At the back of a robot's base, one panel carries everything that staff and the charging dock touch. It stands on a 4 mm steel plate with two M4 threads, 55 mm to either side of the middle and 22 mm inside the panel's outer face. It shows through an opening 156 mm wide that ends 86 mm above the plate, with 6 mm corners. The dock fixes two contacts (24 mm heads), 22 mm to either side and 24 mm up, and a receiver (15 mm head) in the middle, 45 mm up. Also to be placed are a rocker switch (hole 23, rim 26), a charging socket, two sonars (16 mm heads) and two brake-release knobs of 20 mm. All but the switch have M12 stems. Each knob is pulled with up to 50 N. Disinfectant reaches it. 100 a year.

Everything clamps through round holes in a flat face, so I use laser-cut steel with a single bend: a face 150 mm wide and 82 high, and a foot that runs inward under the two screws. That leaves 3 mm beside it and 4 mm above it in the opening.

The dock fixes the middle. Switch and socket go to either side at 38 mm, and the sonars and knobs share a row at 68 mm, the knobs outermost where a hand finds room. Knob and switch rim are then 7 mm apart.

The knobs set the thickness. Both pulled at once bend the fold with 100 N × 67 mm. In 2 mm sheet, 150 × 2² / 6 = 100 mm³, that is 67 MPa; in 1 mm it would be about 270, past the steel's yield of 235.

The M12 holes are 12.3 mm. Tumbling takes off the sharp edges, so that the powder coat covers them.

The part in build123d (millimetres):

```python
"""Rear panel. Its foot stands on z = 0, the plate's top; y counts from the robot's middle, so the outer face lies at y = 240."""

import math
from collections import namedtuple
from build123d import *

PLATE_TOP = 34
PANEL_W, PANEL_Y, PANEL_H, PANEL_HOLES = 150, 240, 82, [(-55, 218), (55, 218)]
SWITCH_AT, SOCKET_AT, RECEIVER_AT, CONTACTS_AT = (-56, 72), (56, 72), (0, 79), [(-22, 58), (22, 58)]  # x, z of what the panel carries, here and in the next line; z counts from the floor, PLATE_TOP below the plate's top
REAR_SONARS_AT, RELEASES_AT = [(-26, 102), (26, 102)], [(-58, 102), (58, 102)]
K_FACTOR = 0.38  # every bend has a radius of one thickness
BRACKET_T = 2
CUT = Mode.SUBTRACT


def sin(a):
    return math.sin(math.radians(a))


def cos(a):
    return math.cos(math.radians(a))


Blank = namedtuple("Blank", "flat t bends reamed", defaults=[(), ()])


def allowance(t):
    return math.pi / 2 * (1 + K_FACTOR) * t


def unrolled(t, *legs):
    """The flat length of legs that are measured over their outsides."""
    return sum(legs) - (len(legs) - 1) * (4 * t - allowance(t))


def bend(t, direction, *legs, up=1):
    return direction, unrolled(t, *legs) - 2 * t + allowance(t) / 2, up


def holes(d, places):
    return [Face(Wire.make_circle(d / 2, Plane((x, y, 0)))) for x, y in places]


def strip(x0, x1, y0, y1, r=5):
    with BuildSketch() as sketch:
        with Locations(((x0 + x1) / 2, (y0 + y1) / 2)):
            RectangleRounded(abs(x1 - x0), abs(y1 - y0), r)
    return sketch.sketch


def rear_panel_blank():
    t = BRACKET_T
    up = lambda x, z: (x, unrolled(t, PANEL_Y, z - PLATE_TOP))
    with BuildSketch() as flat:
        add(strip(-PANEL_W / 2, PANEL_W / 2, PANEL_HOLES[0][1] - 9, unrolled(t, PANEL_Y, PANEL_H)))
        add(holes(4.5, PANEL_HOLES) + holes(23, [up(*SWITCH_AT)]) + holes(12.3, [up(*p) for p in (SOCKET_AT, RECEIVER_AT, *CONTACTS_AT, *REAR_SONARS_AT, *RELEASES_AT)]), mode=CUT)
    return Blank(flat.sketch, t, [bend(t, 90, PANEL_Y)])


blank = rear_panel_blank()

flat, t, bends, _ = blank
sheet = Solid.extrude(flat.face(), (0, 0, t))
for direction, line, up in bends:
    way = Vector(cos(direction), sin(direction))
    start, end = way * (line - allowance(t) / 2), way * (line + allowance(t) / 2)
    axis = Axis(start + (0, 0, 2 * t if up > 0 else -t), way.cross(Vector(0, 0, up)))
    stays, flange = sheet.split(Plane(start, z_dir=-way)), sheet.split(Plane(end, z_dir=way))
    knee = Solid.revolve(stays.faces().sort_by(Axis((0, 0, 0), way))[-1], 90, axis)
    sheet = stays.fuse(knee, flange.translate(start - end).rotate(axis, 90), tol=1e-5).solid()
with BuildPart() as part:
    add(sheet)

result = part.part
```
